To keep a walking toy's foot level, a strut runs inside each hollow leg, parallel to it. Its upper end turns on a 5 mm steel rod that sticks out of a sleeve; taking the strut's mid-plane as datum, the sleeve ends 16.5 mm inboard and the rod 1.5 mm outboard. Its lower end, 155 mm below, carries a 3 mm steel pin, 28 mm long and plain, whose ends turn in the foot on either side of a gap 24.1 mm wide. About 15 mm below the upper rod, a rib in the leg ends 4.5 mm outboard of the datum and keeps the strut on that rod. The strut swings 8 degrees each way about once a second. When a child leans on the robot's brow it is pressed endwise with 100 N. One robot has two, so 120,000 are needed a year, and nothing else should have to hold the upper rod in place.

The strut fails by buckling, so stiffness sets the section. An H of 8 by 8 mm with 2 mm flanges and web buckles at π² × 2,600 × 175 / 155² = about 190 N in acetal, nearly twice the load. A solid 5 mm square bar would buckle at 56 N. The H also keeps the walls even for moulding, and acetal turns on steel with little wear.

The upper eye reaches 16.2 mm inboard, almost to the sleeve, so the strut can tilt on its rod by only about 1 degree: the tapered bore has 0.15 mm of play at its closed end and 0.5 mm at its mouth. That would be nearly 3 mm at the lower end, where the foot stops it sooner. Its outer end is closed, and the two struts of a robot therefore trap the rod between them.

The lower hub is 22 mm long and leaves about 1 mm to the foot's wall on each side, which keeps the strut near the middle. Its bore is 0.08 mm tighter than the pin over the middle 4 mm only and is slightly wider beyond, so the pin presses in easily from one side.

The part in build123d (millimetres):

```python
"""Link. Keeps the sole level. Its upper eye is blind, so the two links trap their rod."""

import math
from build123d import *

RIB_DRAFT = 0.7
PLAY = 0.2  # between the upper rod's end and the eye's closed end
LEG_L = 155
LEG_Y = 41
LINK_W, LINK_T, LINK_WALL, LINK_HUB = 8, 8, 2, 11
HIP_D = 5  # the upper rod
ROD_D = 3
BORE_PLAY = 0.15
PRESS = 0.08
LINK_ROD_L = 85
SLEEVE_END = LEG_Y - 16.5


def tan(degrees):
    return math.tan(math.radians(degrees))


def symmetric(corners):
    """A whole outline from its right half."""
    return [*corners, *((-x, *rest) for x, *rest in reversed(corners) if x)]


def outline(corners, radius=0):
    """A flat outline; a corner's third number is its own radius."""
    area = sum(a[0] * b[1] - a[1] * b[0] for a, b in zip(corners, [*corners[1:], corners[0]]))
    corners = corners if area > 0 else corners[::-1]
    with BuildSketch() as flat:
        Polygon(*(c[:2] for c in corners), align=None)
        for x, y, *own in corners:
            if r := own[0] if own else radius:
                fillet(flat.vertices().sort_by_distance((x, y, 0))[0], r)
    return flat.face()


def oblong(x0, x1, y0, y1, radius=0):
    return outline([(x0, y0), (x1, y0), (x1, y1), (x0, y1)], radius)


def prism(face, z0, z1, draft=0):
    """The outline at z0, drawn to z1 and narrowing on the way by the draft."""
    solid = Solid.extrude(face, (0, 0, abs(z1 - z0)))
    if draft:
        solid = solid.draft(solid.faces() - solid.faces().filter_by(Plane.XY), Plane.XY, draft)
    return (solid if z1 > z0 else solid.mirror(Plane.XY)).moved(Pos(0, 0, z0))


def post(at, d, z0, z1, draft=0):
    """A round post, d across at z0, widening toward z1 by the draft."""
    plane, high = Plane((*at[:2], z0), z_dir=(0, 0, z1 - z0)), abs(z1 - z0)
    return Solid.make_cone(d / 2, d / 2 + high * tan(draft), high, plane) if draft else Solid.make_cylinder(d / 2, high, plane)


def bore(at, d, z0, z1):
    """A cored hole, d across at its far end z1 and wider toward its mouth z0."""
    return post(at, d, z1, z0, RIB_DRAFT)


eye, hub, half, inboard = HIP_D + 3.6, ROD_D + 3.2, LINK_W / 2, SLEEVE_END + 0.3 - LEG_Y
with BuildPart() as link:
    for side in (1, -1):
        add(prism(outline(symmetric([(half, -LEG_L - half, 3), (half, -1)])), 0, side * LINK_T / 2, RIB_DRAFT))
        add(prism(oblong(LINK_WALL - half, half - LINK_WALL, 5 - LEG_L, -6, 1), side * LINK_T / 2, side * LINK_WALL / 2, RIB_DRAFT), mode=Mode.SUBTRACT)
    add([post((0, 0), eye, 0, z, -RIB_DRAFT) for z in (3.2, inboard)])
    add([post((0, -LEG_L), hub, 0, z, -RIB_DRAFT) for z in (LINK_HUB, -LINK_HUB)])
    add(post((0, 0), HIP_D + BORE_PLAY, LINK_ROD_L / 2 - LEG_Y + PLAY, inboard - 1, 0.55), mode=Mode.SUBTRACT)
    add([post((0, -LEG_L), ROD_D - PRESS, -2, 2), *(bore((0, -LEG_L), ROD_D + 0.05, side * (LINK_HUB + 1), side * 2) for side in (1, -1))], mode=Mode.SUBTRACT)

result = link.part
```
